This is the outward half of a toy robot's hollow left arm. Datum: the shoulder axis where it crosses the seam; x runs along the forearm, y downward and z outward.

The inner half meets it at z 0. It has 4.3 mm sockets, 1.05 mm deep, at (30.5, 12) and (-5.8, -5). Screws of 2.3 x 7 mm come through them, with their heads at z -2.4.

The forearm's axis is at y 12. A hand is trapped there: its flange is 22.2 mm across and lies from x 39.1 to 40.3, its body is 20.8 mm across, and a 2.2 mm notch in the flange faces outward. The hand must neither turn nor come out under 70 N along the forearm.

On the shoulder axis a spring-loaded pin ends at z -3.5. During assembly a screw is driven into it from inboard, and this half must back it up. The arm swings 35 degrees once a second. Make 200,000 a year.

Half of a closed shell suits injection-moulded ABS: everything inside faces the seam and draws straight out. The wall is 1.5 mm.

Two lips embrace the hand's flange with about 0.15 mm of end play. The one that takes the pull overlaps it by 0.6 mm, so half of the pull, 35 N, bears on about 20 mm², or under 2 MPa. A 2 mm key enters the flange's notch and stops the hand from turning.

The other lip's face toward the flange leans 1.6 degrees, with x 39.05 at the wall and 39.0 at its free edge, so that the mould's core draws out. Leaning the other way, it would hook the core by 0.05 mm.

The two screw bosses are 4.2 mm across and stand 1 mm past the seam into the inner half's sockets. They locate the halves and carry sideways load, so the screws only clamp.

A cross rib, 1 mm thick and 4.4 mm wide, reaches 3.2 mm past the seam. It stops 0.3 mm from the pin, close enough to back it while the screw is driven and clear in use.

Shoulder and forearm are joined by a neck, 4.2 mm deep in this half. Left solid, it would be 2.8 times as thick as the wall, show sink marks and take nearly eight times as long to cool. So it is cored from the seam, 2.7 mm deep, with 1.5 mm left at its floor and flanks, and the core runs through from shoulder to forearm. It takes the middle of the closed arm's neck, which adds least to the stiffness, and the inner half hides it.

The model, in CadQuery:

```python
"""Left outer arm."""

import math
import cadquery as cq

DRAFT = 0.6  # degrees, on ribs, bosses and bores
LEAD = 0.3  # chamfer on spigots
PILOT_D = 1.84
BOSS_D = 4.2
ARM_X = 45.2
SHOULDER_R = 12.2
COLLAR_X = 33.3
FOREARM_DROP, WRIST = 12, 42
HAND_R = 10.4
ARM_WALL = 1.5
ARM_PIN_HEAD = 1.4
ELBOW_ANGLE, ELBOW_W, ELBOW_TOP, ELBOW_BOTTOM = 25, 8.4, -1.1, 10.9  # the neck to the forearm
ARM_ROOT_X = COLLAR_X + 0.3
ARM_SCREWS = [(30.5, FOREARM_DROP), (-5.8, -5)]
ARM_SPIGOT = 1
CLUTCH_SPRING_L = 5.2


def slope(angle):
    return math.tan(math.radians(angle))


ARM_SPRING_X = ARM_ROOT_X + ARM_WALL
ARM_PIN_END = ARM_SPRING_X + CLUTCH_SPRING_L + ARM_PIN_HEAD


def outline(corners, plane):
    """A closed wire through corners (u, v); a third number rounds a corner. The first corner is sharp."""
    spots = [cq.Vector(corner[0], corner[1], 0) for corner in corners]
    wire = cq.Workplane(plane).moveTo(spots[0].x, spots[0].y)
    for k in range(1, len(corners)):
        spot = spots[k]
        if len(corners[k]) == 2:
            wire = wire.lineTo(spot.x, spot.y)
            continue
        radius = corners[k][2]
        back = (spots[k - 1] - spot).normalized()
        on = (spots[(k + 1) % len(spots)] - spot).normalized()
        half = back.getAngle(on) / 2
        reach = radius / math.tan(half)
        start, end = spot + back * reach, spot + on * reach
        middle = spot + (back + on).normalized() * (radius / math.sin(half) - radius)
        wire = wire.lineTo(start.x, start.y).threePointArc((middle.x, middle.y), (end.x, end.y))
    return wire.close()


def turn(profile, plane="XZ"):
    """A profile of (radius, height) revolved about the plane's vertical axis."""
    return outline(profile, plane).revolve(360, (0, 0, 0), (0, 1, 0))


FOREARM = cq.Plane(origin=(0, FOREARM_DROP, 0), xDir=(0, 1, 0), normal=(0, 0, -1))
NECK = cq.Plane(
    origin=(0, 0, 0),
    xDir=(0, 0, -1),
    normal=(math.cos(math.radians(ELBOW_ANGLE)), math.sin(math.radians(ELBOW_ANGLE)), 0),
)
FLANGE = (WRIST - 2.9, WRIST - 1.7)


def arm_skin(wall=0.0):
    """Shoulder barrel, neck and forearm, or the room that lies wall under them."""
    inner = ARM_ROOT_X - ARM_X
    shoulder = [
        (0, inner + wall),
        (SHOULDER_R - 0.5 - wall, inner + wall, 0.8),
        (SHOULDER_R - wall, 0),
        (SHOULDER_R - 1 - wall, 7.7 - wall, 3),
        (0, 8.3 - wall),
    ]
    forearm = [(0, 10.8 + wall), (6.6 - wall * 0.7, 11.6 + wall, 2), (11.7 - wall, 24, 30)]
    if wall:
        forearm += [(12.7 - wall, 36), (12.7 - wall, WRIST + 1), (0, WRIST + 1)]
    else:
        forearm += [(12.75, 35.6), (12.4, 36), (12.75, 36.4), (12.5, 40.3, 5), (11.6, WRIST - 0.2), (HAND_R, WRIST), (0, WRIST)]

    side = ELBOW_W / 2 - wall
    top, bottom = ELBOW_TOP + wall, ELBOW_BOTTOM - wall
    lean = 0.1 * side / (ELBOW_W / 2)
    neck = [
        (0, top),
        (side, top + lean, 3.8 - wall),
        (side, bottom - lean, 2 - wall),
        (0, bottom),
        (-side, bottom - lean, 2 - wall),
        (-side, top + lean, 3.8 - wall),
    ]
    return turn(shoulder).union(turn(forearm, FOREARM)).union(outline(neck, NECK).extrude(21))


def arm_half():
    """The outer half."""
    room = arm_skin(ARM_WALL)
    # the lips' faces toward the hand's flange lean apart toward the seam, so that the core draws out
    for lip in (
        [(HAND_R - 0.9, FLANGE[0] - 1.2), (HAND_R - 0.9, FLANGE[0] - 0.1), (13, FLANGE[0]), (13, FLANGE[0] - 1.5)],
        [(HAND_R + 0.1, FLANGE[1] + 0.15), (HAND_R + 0.1, WRIST + 2), (13, WRIST + 2), (13, FLANGE[1] - 0.1)],
    ):
        room = room.cut(turn(lip, FOREARM))
    for x, y in ARM_SCREWS:
        room = room.cut(cq.Solid.makeCone(BOSS_D / 2, BOSS_D / 2 + 14 * slope(DRAFT), 14, cq.Vector(x, y, 0)))
    key = (
        cq.Workplane("XY", origin=((FLANGE[0] + FLANGE[1]) / 2, FOREARM_DROP, HAND_R + 0.1))
        .rect(FLANGE[1] - FLANGE[0] + 1, 2)
        .extrude(14 - HAND_R - 0.1)
    )
    room = room.cut(key)  # keys the hand

    outer = cq.Workplane("XY", origin=(15, 5, 0)).rect(70, 50).extrude(20)
    return arm_skin().intersect(outer).cut(room)


def make_left_outer_arm():
    arm = arm_half()
    for x, y in ARM_SCREWS:
        spigot = (
            cq.Workplane("XY", origin=(x, y, -ARM_SPIGOT))
            .circle(BOSS_D / 2)
            .extrude(ARM_SPIGOT)
            .faces("<Z")
            .chamfer(LEAD)
        )
        # a hole for a tapping screw, true at its mouth
        depth = ARM_SPIGOT + 6.2
        pilot = cq.Solid.makeCone(PILOT_D / 2, PILOT_D / 2 - depth * slope(DRAFT), depth, cq.Vector(x, y, -ARM_SPIGOT))
        arm = arm.union(spigot).cut(pilot)

    tip = ARM_PIN_END + 0.3 - ARM_X
    length = 7.2 - tip
    wider = 2 * length * slope(DRAFT)
    rib = (
        cq.Workplane("XY", origin=(0, 0, tip))
        .rect(4.4, 1)
        .workplane(offset=length)
        .rect(4.4 + wider, 1 + wider)
        .loft(ruled=True)
    )
    return arm.union(rib)  # backs the pin while its screw is driven


result = make_left_outer_arm()
```
